Under a robot's shoulder plate a small pinion turns a larger wheel on the neck. I need one piece that holds the pinion's servo and keeps the cables, which rise into the hollow neck, off the gears. 120 a year, indoors.

Datum: neck axis, on the plate's underside; y to the rear. The wheel is 78 mm across, and the neck tube ends 26 mm down with an 18 mm bore. The pinion's axis is at y = 56.25. It has its own bearings and ends in a coupling up to 48 mm across. The servo hangs with its mounting face 39.5 mm down, its long side along x. Its M3 holes are at x = -14.5 and 38.5, 7 mm either side of the pinion's axis, and its horn is 20 mm across. The plate has M3 threads at x = ±63, y = -28 and 54. The coupling slips at 2 N m.

The pinion has its own bearings, so this piece only holds the servo against 2 N m. Between the two screw rows, 126 mm apart, that is 16 N. A bent 2 mm 5052 sheet is ample.

It is a hat section: a floor, two walls and two flanges that turn outward to the plate. The walls stand 100 mm apart inside, which clears the 78 mm wheel by 11 mm each side. The total depth is 39.5 mm, so the servo's ears bear directly on the floor's underside. The floor runs from y = -42 to 80, as do walls and flanges, and lies between gears and cables. The ends stay open, and the coupling reaches 0.25 mm past the rear one. The wheel reaches y = -39, and the pinion, 40.5 mm across, reaches y = 76.5, so the piece runs 3 mm past the teeth in front and 3.5 mm behind. With ends at y = -38 and 76 the teeth would stand 1 mm and 0.5 mm out.

A 24 mm hole under the neck lets the cables up into the 18 mm bore. On a bare edge they would chafe as the neck turns, so a slotted nylon edging strip for 2 mm sheet, 75 mm long, is pushed on all round before the cables go in. It leaves about 20 mm. A 22 mm hole clears the servo's horn. Four 4.2 mm holes take self-clinching M3 nuts, so the servo is screwed on from below.

The model, in CadQuery:

```python
"""Gear guard. Keeps the neck's cables out of the gears, and carries the pinion's servo.
The origin lies on the neck axis at the floor's underside, 39.5 mm below the plate's underside; z points up."""

import cadquery as cq

SIDES = (1, -1)
CLEAR = {3: 3.4, 4: 4.5, 6: 6.6}  # ISO 273 medium
CLINCH_HOLE = {3: 4.2, 4: 5.4, 6: 8.7}  # self-clinching nuts and standoffs
SERVO_L = 45
SERVO_NOSE = 10.5
SERVO_EAR = 8
SERVO_HOLES = [(x, side * 7) for x in (-SERVO_NOSE - SERVO_EAR / 2, SERVO_L - SERVO_NOSE + SERVO_EAR / 2) for side in SIDES]
HORN_OPENING = 22
BRACKET_T = 2
PLATE_T = 5
COUPLING_L = 24.5  # from the servo's face to the pinion
TUBE_BORE = 18
MODULE = 1.5
WHEEL_TEETH = 50
PINION_TEETH = 25
GEAR_W = 12
GEAR_TOP = -8  # from the plate's upper face, as is TURN_SERVO_Z
GEAR_CENTRES = MODULE * (WHEEL_TEETH + PINION_TEETH) / 2
TURN_SERVO_Z = GEAR_TOP - GEAR_W - COUPLING_L
GUARD_W, GUARD_DEPTH, GUARD_Y, GUARD_SCREWS = 100, -TURN_SERVO_Z - PLATE_T, (-42, 80), [(side * 63, y) for side in SIDES for y in (-28, 54)]  # its ends lie at least 3 past the gears' teeth


def shifted(points, by):
    return [(x + by[0], y + by[1]) for x, y in points]


t, x, (front, back) = BRACKET_T, GUARD_W / 2, GUARD_Y
length = back - front
edge = GUARD_SCREWS[0][0] + 7

# Half of the bent sheet: floor, wall and flange; the bends' inner radius is one thickness
half = (
    cq.Workplane("XZ", origin=(0, back, 0))
    .moveTo(0, 0)
    .lineTo(x - t, 0)
    .tangentArcPoint((x + t, 2 * t), relative=False)
    .lineTo(x + t, GUARD_DEPTH - 2 * t)
    .tangentArcPoint((x + 2 * t, GUARD_DEPTH - t), relative=False)
    .lineTo(edge, GUARD_DEPTH - t)
    .lineTo(edge, GUARD_DEPTH)
    .lineTo(x + 2 * t, GUARD_DEPTH)
    .tangentArcPoint((x, GUARD_DEPTH - 2 * t), relative=False)
    .lineTo(x, 2 * t)
    .tangentArcPoint((x - t, t), relative=False)
    .lineTo(0, t)
    .close()
    .extrude(length)
    .edges("|Z and >X")
    .fillet(4)
)

guard = (
    half.mirror("YZ", union=True)
    .copyWorkplane(cq.Workplane("XY"))
    .pushPoints([(0, 0)])
    .circle((TUBE_BORE + 6) / 2)  # for the cables; its edge gets a nylon edging strip
    .cutBlind(t)
    .pushPoints([(0, GEAR_CENTRES)])
    .circle(HORN_OPENING / 2)
    .cutBlind(t)
    .pushPoints(shifted(SERVO_HOLES, (0, GEAR_CENTRES)))
    .circle(CLINCH_HOLE[3] / 2)
    .cutBlind(t)
    .pushPoints(GUARD_SCREWS)
    .circle(CLEAR[3] / 2)
    .cutBlind(GUARD_DEPTH)
)

result = guard
```
